A nylon servo pinion with 34 teeth, module 0.5 and 20° pressure angle, its teeth 0.05 mm thin, has to turn a small camera through 180°. This gear sits on the camera's shaft, 16.5 mm from the pinion's axis. The shaft is 4.8 mm across with two flats 3.6 mm apart, starts at a shoulder (the datum) and is 3.0 mm long; a fixed wall stands 3.5 mm from the shoulder. The pinion's teeth are 2 mm wide and start level with the shoulder. On the camera's side, fixed parts come within 0.4 mm of the shoulder's plane. The camera's shaft takes up to 15 mN·m. The gear runs dry in a closed cheek, must not slip or shake loose, and is needed 100,000 times a year.

The centre distance leaves 32 teeth: 2 × 16.5 / 0.5 - 34. At the peak, the gear passes on 15 mN·m, a tooth force of 15 / 8 = 1.9 N. On a 2 mm face that bends the tooth by about 5 MPa, little for acetal. Acetal against nylon also runs dry with low wear. The gear is injection moulded, gated on the face round its hub, where there is 1.5 mm of room, so that no stub stands on a tooth or rubs in the 0.4 mm gap on the camera's side.

The bore follows the shaft's flats 0.08 mm tight, so it is pressed on and has no play there. A hub of 7.2 mm, 3.2 mm long, grips the shaft over its whole length and ends 0.3 mm short of the wall, which keeps the gear on if the press fit loosens. The teeth are thinned by 0.05 mm, which with the pinion's gives 0.1 / 8 rad = 0.7° of backlash. Teeth run all round, so the gear fits either way up on the flats.

The model, in CadQuery:

```python
"""Tilt gear. Pressed on the trunnion's flats."""

import math
import cadquery as cq

TRUNNION_D = 5
MODULE = 0.5
GEAR_TEETH = 32
GEAR_X = 11.6
GEAR_W = 2
HUB_END = 14.8
BACKLASH, GEAR_PRESS = 0.1, 0.08  # of the pair of gears, and the interference of each on its shaft


KEY_FLATS = 3.6


def keyed(length, less=0.0):
    """The trunnion's end, with two flats."""
    return (
        cq.Workplane("XY")
        .circle((TRUNNION_D - 0.2 - less) / 2)
        .extrude(length)
        .intersect(cq.Workplane("XY").rect(KEY_FLATS - less, 8).extrude(length))
    )


def gear_outline(teeth):
    """Involute teeth of 20 degrees, the first along x."""
    pitch = MODULE * teeth / 2
    base, root, tip = pitch * math.cos(math.radians(20)), pitch - 1.25 * MODULE, pitch + MODULE

    def involute(r):
        a = math.acos(min(base / r, 1))
        return math.tan(a) - a

    def half(r):
        return (math.pi * MODULE / 2 - BACKLASH / 2) / (2 * pitch) + involute(pitch) - involute(r)

    def at(k, r, s):
        a = 2 * math.pi * k / teeth + s * half(r)
        return r * math.cos(a), r * math.sin(a)

    profile = cq.Workplane("XY").moveTo(*at(0, root, -1))
    for k in range(teeth):
        profile = (
            profile.threePointArc(at(k, pitch, -1), at(k, tip, -1))
            .lineTo(*at(k, tip, 1))
            .threePointArc(at(k, pitch, 1), at(k, root, 1))
        )
        if k < teeth - 1:
            profile = profile.lineTo(*at(k + 1, root, -1))
    return profile.close()


hub = cq.Workplane("XY").circle(7.2 / 2).extrude(HUB_END - GEAR_X)

gear = (
    gear_outline(GEAR_TEETH)
    .extrude(GEAR_W)
    .union(hub)
    .cut(keyed(HUB_END - GEAR_X, GEAR_PRESS))
)

result = gear
```
